At a robot's wrist this body swings between fork cheeks 100 mm apart and carries the tool's drive; 400 a year. Datum is where the bend axis Z and tool axis X cross. A steel hub drives it at z = −21 (spigot Ø44, five M5 threads and a 6 mm dowel on Ø58), with a Ø72 reducer behind the hub that bars access from that side. A bearing stub seats at z = 39 (spigot Ø44, flange Ø70, six M4 on Ø58), and the tool drive at x = 39 (spigot Ø37, flange Ø93, M4 on Ø82). Greased mitre gears turn in the middle, a 6 mm key must set zero against the fork, and peak torque about Z is 96 N·m.

Three bores meet here round a pair of gears, so a cored sand casting in A356 saves most of the milling. The barrel is about Ø104 and 96 mm wide, which leaves 2 mm to each cheek. Round the reducer's Ø73 room the wall is about 15 mm, but toward the tool drive, where the body is faced off at x = 39, only 2.5 mm is left, with the drive's flange against it.

The hub cannot be screwed from its own side. Five long M5 screws therefore come from the stub's side, through 53 mm of body, with their heads sunk under the stub's flange. At 29 mm radius, 96 N·m is 3.3 kN, or 660 N a screw, which friction carries.

The tool drive has six M4 threads on an eight-hole circle. The other two places would break into the reducer's room and the stub's seat.

Two M8 × 1 ports on opposite sides let fresh grease in and old grease out. A 6 mm slot in the side face takes the zero key. Milling from three sides reaches every seat.

CAD program (FreeCAD, mm):

```python
"""Wrist body."""

import math
import FreeCAD as App
import Part
from FreeCAD import Vector

PITCH = {3: 0.5, 4: 0.7, 5: 0.8, 6: 1, 8: 1.25, 10: 1.5, 12: 1.75, 14: 1, 16: 2, 20: 1.5}  # M14 and M20 are the fine threads of bulkhead unions and cable glands
CLEARANCE = {3: 3.4, 4: 4.5, 5: 5.5, 6: 6.6, 8: 9, 10: 11, 12: 13.5, 16: 18, 20: 22}
COUNTERBORE = {4: 8, 5: 9.5, 6: 11, 8: 15, 10: 18, 12: 20, 16: 40}
PLUG_LENGTH = 8
LEAD = 0.5  # lead-in chamfer of seats, spigots and shaft ends
GAUGE = 6  # thickness of the key that sets an axis to zero
STOCK = 3  # machining stock on castings
X, Y, Z = Vector(1, 0, 0), Vector(0, 1, 0), Vector(0, 0, 1)


def polar(radius, angle):
    return radius * math.cos(math.radians(angle)), radius * math.sin(math.radians(angle))


def circle(d, count, first=None):
    """Evenly spaced spots, the first half a pitch off the X axis."""
    return [polar(d / 2, (180 / count if first is None else first) + 360 * k / count) for k in range(count)]


def steps(start, *lands):
    """Points of a stepped profile: each land is (diameter, the z where it ends)."""
    begins = [start, *(end for _, end in lands)]
    return [point for (d, end), begin in zip(lands, begins) for point in ((d, begin), (d, end))]


def spin(outside):
    """Revolves (diameter, z) points about Z."""
    points = [Vector(d / 2, 0, z) for d, z in outside]
    start, end = Vector(0, 0, outside[0][1]), Vector(0, 0, outside[-1][1])
    return Part.Face(Part.makePolygon([start, *points, end, start])).revolve(Vector(0, 0, 0), Z, 360)


def blind(d, depth, core, end):
    """A blind hole down from the origin, with the drill's full diameter, core, going to end."""
    return spin([(0.2, -end - 0.3 * core), *steps(-end, (core, -depth), (d, 0))])


def tapped(screw, depth):
    pitch = PITCH[screw]
    return blind(screw, depth, screw - pitch, depth + 2 * pitch)


def grease_port(screw, passage):
    """A short fine thread for a DIN 906 taper plug; only the drill goes on through the wall."""
    return blind(screw, PLUG_LENGTH + 4, screw - 1, passage)


def clear(screw, depth, sink):
    return spin(steps(-depth - 1, (CLEARANCE[screw], 0), (COUNTERBORE[screw], sink)))


def reamed(d, depth):
    return blind(d, depth, d - 0.2, depth + 1)


def seat(d, depth, lead=LEAD):
    return spin([(d, 0), (d, depth - lead), (d + 2 * lead, depth)])


def zero_slot(z, start, end, depth):
    """A radial slot in a face. Those on the two sides of a joint take one key when the axis is at zero."""
    r, floor = GAUGE / 2, z - depth
    left, right = Vector(-r, start, floor), Vector(r, start, floor)
    arc = Part.Arc(left, Vector(0, start - r, floor), right).toShape()
    sides = Part.makePolygon([right, Vector(r, end, floor), Vector(-r, end, floor), left])
    return Part.Face(Part.Wire([arc, *sides.Edges])).extrude(Z * depth)


def place(tool, spots, way=Z):
    """Copies of a tool at the spots, with its Z turned to look along way."""
    turn = App.Rotation(Z, way)
    return Part.makeCompound([tool.transformed(App.Placement(Vector(*spot), turn).toMatrix()) for spot in spots])


WAVE_OUTER = 93
WAVE_SPIGOT = 72
WAVE_FLANGE = 28
WAVE_CASE_CIRCLE = 82
DOWELS = {4: 10, 6: 16, 8: 20, 12: 28}  # length by diameter
CHEEK_SEAT = 57
WRIST_BARREL, WRIST_SIDE, WRIST_BORE = 104, 48, 44
J5_OUTPUT = CHEEK_SEAT - WAVE_FLANGE
TRUNNION_SEAT = 39
NOSE_FACE = 39
NOSE_BORE = 37
HUB_THICK = 8
HUB_SEAT = J5_OUTPUT - HUB_THICK
TRUNNION_SPOTS, HUB_SPOTS, HUB_DOWEL = circle(58, 6), circle(58, 6, 0)[1:], circle(58, 1, 150)
NOSE_SPOTS = [spot for k, spot in enumerate(circle(WAVE_CASE_CIRCLE, 8, 0)) if k % 4 != 2]  # the J5 reducer and the trunnion lie behind the other two
WRIST_CUTS = {
    "trunnion seat": Part.makeCylinder(71 / 2, WRIST_SIDE - TRUNNION_SEAT, Vector(0, 0, TRUNNION_SEAT)),
    "gear room": place(seat(WRIST_BORE, TRUNNION_SEAT + HUB_SEAT + 1), [(0, 0, -HUB_SEAT - 1)]),
    "J5 zero slot": zero_slot(WRIST_SIDE, 49, 55, 6),
    "reducer room": Part.makeCylinder((WAVE_SPIGOT + 1) / 2, WRIST_SIDE - HUB_SEAT, Vector(0, 0, -WRIST_SIDE)),
    "nose bore": place(seat(NOSE_BORE, NOSE_FACE), [(0, 0, 0)], X),
    "hub screws": place(clear(5, 32 + HUB_SEAT, TRUNNION_SEAT - 32), [(x, y, 32) for x, y in HUB_SPOTS]),
    "hub dowel": place(reamed(6, DOWELS[6] / 2 + 1), [(x, y, -HUB_SEAT) for x, y in HUB_DOWEL], -Z),
    "trunnion taps": place(tapped(4, 8), [(x, y, TRUNNION_SEAT) for x, y in TRUNNION_SPOTS]),
    "nose taps": place(tapped(4, 10), [(NOSE_FACE, y, z) for y, z in NOSE_SPOTS], X),
}
WRIST_GREASE = [place(grease_port(8, 33), [(0, (WRIST_BARREL / 2 + 1) * way.y, 8)], way) for way in (Y, -Y)]


def wrist_outside():
    side = WRIST_SIDE + STOCK
    barrel = spin([(WRIST_BARREL - 2, -side), (WRIST_BARREL + 1, 0), (WRIST_BARREL - 2, side)])
    nose = Part.makeCylinder((WAVE_OUTER + 2) / 2, NOSE_FACE + STOCK, Vector(0, 0, 0), X)
    faced = Part.makeBox(WRIST_BARREL + NOSE_FACE, 2 * WRIST_BARREL, 2 * WRIST_SIDE, Vector(-WRIST_BARREL, -WRIST_BARREL, -WRIST_SIDE))
    return barrel.fuse(nose).common(faced)


wrist = wrist_outside()
for tool in [*WRIST_CUTS.values(), *WRIST_GREASE]:
    wrist = wrist.cut(tool)

result = wrist.removeSplitter()
Part.show(result)
```
